Purpose: to hold a palletizing robot's wrist level, this rod runs parallel to the upper arm from a link at the elbow to the wrist's horn.

The two pivots are 1,025 mm apart. At each, a spherical roller bearing (30 × 62 × 20) sits on a fixed pin. From the bearing's middle it is 22 mm to the casting that holds the pin, and 21 mm on the other side to a retaining washer. A plastic ring must seal each side of each bearing, and it will stand out of the rod by 2 mm.

The force is 30 kN in an emergency stop, pull or push. The rod swings through 140° against the link. At one end of that travel the link's round hub, 63 mm in radius, has its centre 104 mm from the rod's centre line, some 280 mm from the elbow end. In a crash the arm's damper may let it run 11.4° past that end, which brings the hub's centre to 47 mm from the line, some 295 mm from the elbow end. Grain dust; 300 a year.

Pushing is harder on a slender rod than pulling. The bearings let it buckle either way, so I shape the shank as an I: 44 mm high and 28 thick, with flutes that leave a 10 mm web. Sideways it buckles at about π² × 169,000 × 39,000 / 1,025² = 62 kN, twice the load. The section of about 800 mm² sees only 37 MPa.

Within the travel a straight shank passes the link's hub with 104 − 63 − 22 = 19 mm to spare. In a crash into the damper it strikes the hub some 4° past the end, and at 11.4° it lacks 63 + 22 − 47 = 38 mm. So I bow the shank 50 mm away from the hub, which leaves 12 mm. A pull of 30 kN straightens the bow by some 5 mm there, and 7 remain. A push deepens it by some 7 mm at the middle. The bow then adds about 30,000 × 57 / 7,900 = 216 MPa of bending, some 253 MPa in all, and 500-7 iron yields at 320. The rod's ends are alike, but the bow must lie on top when the arm is level.

Each eye is 94 mm across, 16 mm of wall round the bearing, and 36 wide. With the seal rings it takes 40 of the 43 mm available. The bearing goes in from one side against a shoulder 3 mm high; the other side is bored to the same diameter for its ring.

Ductile iron, sand-cast and parted along the middle, gives eyes and flutes in one piece. Only the eyes are machined.

CAD program (CadQuery, mm):

```python
"""Upper levelling rod."""

import math
import cadquery as cq

UPPER_L = 1025
LEAD = 0.8
N7 = 0.03  # seats of outer rings are bored this much under the bearing
DRAFT = 2
EYE, WIDTH = 47, 36
BEARING_D, BEARING_WIDTH = 62, 20  # spherical roller bearing 22206 E/C3, 30x62x20
# The shank is bowed 50 mm toward +y, to clear the link's hub when a crash squeezes the damper
SHANK = [(20, -28), (205, 28, 400), (820, 28, 400), (1005, -28), (1016, 34), (835, 72, 400), (190, 72, 400), (9, 34)]
FLUTE = [(66, 2, 8), (202, 38, 400), (823, 38, 400), (959, 2, 8), (965, 30, 8), (832, 62, 400), (193, 62, 400), (60, 30, 8)]
THICK, WEB = 28, 10
EYE_SHOULDER = 3  # each bearing is pressed against a shoulder this high and wide


def outline(corners):
    """A closed outline from corners (x, y) and rounded corners (x, y, r), counter-clockwise."""
    points = [cq.Vector(*corner[:2]) for corner in corners]
    sketch = cq.Workplane("XY")
    for i, corner in enumerate(corners):
        p = points[i]
        r = corner[2] if len(corner) > 2 else 0
        u = (p - points[i - 1]).normalized()
        v = (points[(i + 1) % len(points)] - p).normalized()
        half = u.getAngle(v) / 2
        back = r * math.tan(half)
        start, end = p - u * back, p + v * back
        sketch = sketch.lineTo(start.x, start.y) if i else sketch.moveTo(start.x, start.y)
        if r:
            middle = p + (v - u).normalized() * (r * (1 / math.cos(half) - 1))
            sketch = sketch.threePointArc((middle.x, middle.y), (end.x, end.y))
    return sketch.close()


def drafted(corners, height, r, draft):
    """The outline drawn up with draft; the far edge is rounded by r."""
    return outline(corners).extrude(height, taper=draft).faces(">Z").edges().fillet(r)


def spun(profile):
    """The profile (radius, z) revolved about z."""
    return cq.Workplane("XZ").polyline(profile).close().revolve(360, (0, 0, 0), (0, 1, 0))


half = WIDTH / 2
race = BEARING_WIDTH / 2

# Shank, drafted from its middle, with a flute in each side
shank = drafted(SHANK, THICK / 2, 3, DRAFT).mirror("XY", union=True)
flute = drafted(FLUTE, THICK / 2 + 1 - WEB / 2, 3, 12).translate((0, 0, -THICK / 2 - 1))
body = shank.cut(flute).cut(flute.mirror("XY"))

# Eyes, drafted from their middle
low = half * math.tan(math.radians(DRAFT))
eye = spun([(0, -half), (EYE - low, -half), (EYE, 0), (EYE - low, half), (0, half)])

# Seal seat, shoulder and bearing seat
seat = (BEARING_D - N7) / 2
shoulder = BEARING_D / 2 - EYE_SHOULDER
bore = spun([
    (0, -half),
    (seat + LEAD, -half),
    (seat, -half + LEAD),
    (seat, -race - EYE_SHOULDER),
    (shoulder, -race - EYE_SHOULDER),
    (shoulder, -race),
    (seat, -race),
    (seat, half - LEAD),
    (seat + LEAD, half),
    (0, half),
])

for x in (0, UPPER_L):
    body = body.union(eye.translate((x, 0, 0))).cut(bore.translate((x, 0, 0)))

result = body
```
